- Links a crank to the moving ring of a massage robot; six work together, so all must be equally long.
- At each end is a nylon ball link. Its plain bore for an M3 thread is 9 mm deep, and its mouth is 16 mm from the ball's centre.
- Distance between ball centres: 163 mm.
- Load: 38 N at the bottom of a straight stroke, push or pull, through the ball centres.
- Indoor air, near hair and hands.
- Yearly need: 6.

The links' M3 thread sets the diameter, and push is the check. Straight 2.7 mm stainless wire between balls 163 mm apart buckles at π² × 193,000 × 2.61/163² = 187 N, nearly five times the load. It needs no coating indoors.

The wire is straightened, cut to 147 mm and given a rolled M3 thread at each end. Rolling raises the crests from 2.7 to 3 mm, so no turning is needed.

Each thread is 9 mm long and enters its link by 8 mm. That leaves 1 mm at the bottom of the bore for setting the length. The ends are bevelled 0.3 mm to start in the plain nylon, which then grips the thread.

The part in CadQuery (millimetres):

```python
"""Rod. Stainless wire with an M3 thread rolled on each end."""

import cadquery as cq

ROD_CENTRES = 163
LINK_L = 16
ROD_D, ROD_THREAD_D, ROD_THREAD_L, ROD_ENGAGED = 2.7, 3, 9, 8
ROD_L = ROD_CENTRES - 2 * (LINK_L - ROD_ENGAGED)

rod = (
    cq.Workplane("XY")
    .circle(ROD_THREAD_D / 2)
    .extrude(ROD_THREAD_L)
    .faces(">Z")
    .workplane()
    .circle(ROD_D / 2)
    .extrude(ROD_L - 2 * ROD_THREAD_L)
    .faces(">Z")
    .workplane()
    .circle(ROD_THREAD_D / 2)
    .extrude(ROD_THREAD_L)
    .faces("<Z or >Z")
    .edges()
    .chamfer(0.3)
)

result = rod
```
